Wanted: the first bone of a robot finger, 800 a year. Datum: the knuckle pin's axis; z to the fingertip, x to the palm side, y across.

- Knuckle: the bone turns on a Ø2 × 16 pin, held in a fork 10 wide and, with the finger straight, 6 deep in z and reaching to x 9. It bends from −7° to 86°. Behind the pin, from x −0.9 back, stands a round base of radius 6 on the finger's swing axis; down to x −3.5 it is only as wide as the fork.
- Middle joint: a like pin at z 52.5, held in the next bone, 10 wide, which folds to the palm side by 75°. That bone's heel reaches 8.9 mm from the pin and swings past behind it, out to x −8.9.
- A link, 4 thick, runs inside from joint to joint and moves to and fro in x.
- A soft sleeve surrounds the bone: inside it is ±9.3 wide, from x −13.3 to 5.4. One screw each side, 2.5 mm, enters at x −4.2, z 30, its point ending 3 mm from the mid-plane.

The fingertip pushes with up to 5 N, 30 mm beyond the middle joint.

The link needs a free path and both joints fold to the palm side, so the bone is a channel open to the palm: 15.8 mm wide, with a 1.6 mm web on its back. From z 24 toward the knuckle the web thins, to 0.6 mm at z 10.5; there the side walls carry the force. The forces are small and it stays clear of heat, so PLA will do. Printed on its palm edges, the web simply bridges the channel.

At both ends the channel is 10.6 mm wide, which leaves ears of 2.6 mm beside the 10 mm forks. Between z 14 and 42 it narrows to 5.2. The link still passes, and the walls grow to 5.3 mm, so the sleeve's screws get their grip and their points stop 0.4 mm short of the channel. There are two more pairs of screw holes, 10 mm to either side.

Behind the knuckle the bone is closed by a wall, dished to R7.2 to clear the round base. Both ears of each pin are reamed in line to 2.03 mm, so the bone runs freely.

The part in FreeCAD (millimetres):

```python
"""Proximal phalanx."""

import math

import FreeCAD as App
import Part
from FreeCAD import Vector

PILOT_D = 2.0
PIN_RUN_D = 2.03
LEAD_IN = 0.3
PROXIMAL_L = 52.5
SLOT_W = 4.4
CHANNEL_W = 10.6
PROXIMAL_W = 15.8
EAR_R = 2.7
END_WALL, END_WALL_DISH_R = (-3.5, 10.5), 7.2  # x, z to which the proximal phalanx is closed behind its knuckle
PROXIMAL_BACK, PROXIMAL_WEB, PROXIMAL_NARROW = -10.4, 1.6, (13, 43)  # the channel narrows round the screws
PROXIMAL_SCREW, PROXIMAL_SCREW_PITCH = (-4.2, 30), 10  # x, z of the middle one of three holes
SIDES = (-1, 1)


def prism(points, direction):
    """The closed polygon through the points, extruded."""
    return Part.Face(Part.makePolygon(points + points[:1])).extrude(direction)


def cross_holes(shape, d, *points):
    """Holes along y through the shape, at x, z."""
    for x, z in points:
        shape = shape.cut(Part.makeCylinder(d / 2, 40, Vector(x, -20, z), Vector(0, 1, 0)))
    return shape


def pin_holes(shape, d, width, *points, lead_in=LEAD_IN):
    """Holes along y through a piece of that width, at x, z, with a lead-in at each mouth."""
    shape = cross_holes(shape, d, *points)
    r = d / 2 + lead_in
    for x, z in points:
        for s in SIDES:
            shape = shape.cut(Part.makeCone(r, 0, r, Vector(x, s * width / 2, z), Vector(0, -s, 0)))
    return shape


y = -PROXIMAL_W / 2
ear = Part.Arc(Vector(EAR_R, y, 0), Vector(0, y, -EAR_R), Vector(-EAR_R, y, 0)).toShape()
neck_end = Vector(PROXIMAL_BACK + 1.4, y, 8)
neck = Part.makePolygon([Vector(-EAR_R, y, 0), Vector(-EAR_R, y, 4.5), Vector(-4.5, y, 6.7), neck_end])
rise_end = Vector(PROXIMAL_BACK, y, 24)
rise = Part.Arc(neck_end, Vector(PROXIMAL_BACK + 0.35, y, 16), rise_end).toShape()
back_end = Vector(-1.2, y, PROXIMAL_L + 2.42)
back = Part.makePolygon([rise_end, Vector(PROXIMAL_BACK, y, PROXIMAL_L - 2.5), back_end])
nose_end = Vector(EAR_R, y, PROXIMAL_L)
chord = nose_end - back_end
sagitta = EAR_R - math.sqrt(EAR_R**2 - (chord.Length / 2) ** 2)
outward = Vector(-chord.z, 0, chord.x).normalize()
nose = Part.Arc(back_end, (back_end + nose_end) * 0.5 + outward * sagitta, nose_end).toShape()
front = Part.makeLine(nose_end, Vector(EAR_R, y, 0))
profile = Part.Wire([ear] + neck.Edges + [rise] + back.Edges + [nose, front])
bone = Part.Face(profile).extrude(Vector(0, PROXIMAL_W, 0))

# the bevels along its back and palm edges
for s in SIDES:
    for x, r in ((PROXIMAL_BACK, 2), (EAR_R, 0.9)):
        corner = Vector(x, s * PROXIMAL_W / 2, -EAR_R)
        diamond = [corner + Vector(*p) for p in ((r, 0, 0), (0, r, 0), (-r, 0, 0), (0, -r, 0))]
        bone = bone.cut(prism(diamond, Vector(0, 0, PROXIMAL_L + 2 * EAR_R)))

near, far = PROXIMAL_NARROW
wide, narrow, mouth = CHANNEL_W / 2, SLOT_W / 2 + 0.4, EAR_R - LEAD_IN
knuckle = [(wide + 1, -mouth - 1), (wide, -mouth), (wide, END_WALL[1])]  # both mouths are flared
channel = [(wide, END_WALL[1]), (wide, near - 2), (narrow, near + 1), (narrow, far - 1), (wide, far + 2), (wide, PROXIMAL_L + mouth), (wide + 1, PROXIMAL_L + mouth + 1)]
for half, floor in ((knuckle, END_WALL[0]), (channel, PROXIMAL_BACK + PROXIMAL_WEB)):
    outline = half + [(-y, z) for y, z in half[::-1]]
    bone = bone.cut(prism([Vector(floor, y, z) for y, z in outline], Vector(15, 0, 0)))

# the end wall is dished round the base behind the knuckle pin
dish = Part.makeCylinder(END_WALL_DISH_R, -PROXIMAL_BACK, Vector(PROXIMAL_BACK, 0, 0), Vector(1, 0, 0))
dish = dish.common(Part.makeBox(-PROXIMAL_BACK, CHANNEL_W, 2 * END_WALL[1], Vector(PROXIMAL_BACK, -CHANNEL_W / 2, -END_WALL[1])))
bone = bone.cut(dish)

# the web ends clear of the next bone's heel
bone = bone.cut(Part.makeBox(6, CHANNEL_W, 7, Vector(PROXIMAL_BACK - 3, -CHANNEL_W / 2, PROXIMAL_L - 3.5)))

bone = pin_holes(bone, PIN_RUN_D, PROXIMAL_W, (0, 0), (0, PROXIMAL_L))
bone = cross_holes(bone, PILOT_D, *[(PROXIMAL_SCREW[0], PROXIMAL_SCREW[1] + k * PROXIMAL_SCREW_PITCH) for k in (-1, 0, 1)])

result = bone.removeSplitter()
Part.show(result)
```
